A drone needs a little extra yaw stability from upright fins at its wing tips, one above and one below each wing. They attach to a solid pylon that continues the wing: at its root it is a symmetric NACA four-digit section 180 mm long and 22 mm thick, with its trailing edge thickened to 1.4 mm, and 12 mm further out it has shrunk to 164 by 18 mm, 12 mm shorter at the front and 4 mm at the rear. The fins go on from outboard, before a pod is fitted. The aileron ends 3 mm inboard of the pylon's root, and must swing freely. At 120 m/s and 10 degrees of yaw, expect 20 N on each, centred about 20 mm from the pylon's surface. They get wet in sea landings and knocked in handling; 100 pairs a year.

Two separate fins would each need aligning and would hang on a narrow glue edge. One 3 mm plate makes both: it carries a cut-out of the pylon's section, open at the front, and about 17 mm of plate joins the halves behind the pylon's trailing edge.

The cut-out tapers as the pylon does, so the plate slides in from outboard until it seats at the root, square and at the right depth, and is bonded there. It must be held forward against the pylon's trailing edge meanwhile: the cut-out is open at the front, and a plate that slips aft goes in too deep, toward the aileron.

The plate is 128 mm high and about 126 mm long, with swept leading edges and a swallow-tailed rear. At 20 N and 20 mm, each half sees 0.4 N m. Over some 85 mm of bonded root, 3 mm thick, that is about 3 MPa, which PA12 bears easily. The glue is the weak link: it takes the same 3 MPa as peel on a 3 mm edge, and epoxy grips PA12 poorly. So both parts are roughened, and a fillet of epoxy is run along the plate's foot, 3 mm wide outboard and only 1 mm inboard, clear of the aileron. On a foot 7 mm wide the stress falls to about 0.6 MPa. Sintering gives the tapered cut-out without a tool. Corners are rounded to 2 mm against knocks.

The model, in build123d:

```python
"""Pod fins. One swallow-tailed plate, above and below the wing; it is pushed over the pylon to its root, and bonded.

X runs forward, Y outboard and Z up from the pylon's chord. The pylon's root lies at Y = 925, with its trailing edge at X = 888.
"""

from collections import namedtuple
from build123d import *

Panel = namedtuple("Panel", "rows hinge inner outer horn lugs plug")
WING = Panel(((135, 1456, 1032, 51), (925, 1068, 888, 22)), ((1134, 135), (931, 925)), 593, 922, 680, (612, 760, 897), 912)
EDGE = 1.4
POD_FIN, POD_FIN_Y, POD_FIN_T = [(872, 0), (848, 62), (862, 64), (970, 14), (984, 0)], 928, 3  # the upper half of its outline
PYLON = (975, 1040, 930, 13)
CUT = Mode.SUBTRACT


def foil(share, thickness):
    """Half the thickness of the symmetric NACA four-digit section at that share of the chord."""
    return 5 * thickness * (0.2969 * share ** 0.5 - 0.126 * share - 0.3516 * share ** 2 + 0.2843 * share ** 3 - 0.1036 * share ** 4) + EDGE / 2 * share


SHARES = [(k / 14) ** 2 for k in range(15)]  # close together at the nose


def section(y, lead, trail, thickness):
    upper = [Vector(lead + (trail - lead) * u, y, foil(u, thickness)) for u in SHARES]
    halves = [Edge.make_spline([Vector(p.X, y, s * p.Z) for p in upper], parameters=list(range(len(upper)))) for s in (1, -1)]
    return Face(Wire([*halves, Edge.make_line(halves[0] @ 1, halves[1] @ 1)]))


def pylon():
    y, lead, trail, thickness = WING.rows[1]
    return [section(*row) for row in (WING.rows[1], (y + 12, lead - 12, trail + 4, thickness - 4), PYLON)]


with BuildPart() as fins:
    with BuildSketch(Plane.XZ.offset(-POD_FIN_Y)) as outline:
        Polygon(*POD_FIN, *[(x, -z) for x, z in POD_FIN[-2:0:-1]], align=None)
        fillet(outline.vertices(), 2)
    extrude(amount=POD_FIN_T / 2, both=True)
    with BuildPart(mode=CUT):
        loft([face.moved(Pos(0, 0.5, 0)) for face in pylon()[:2]], ruled=True)

result = fins.part
```
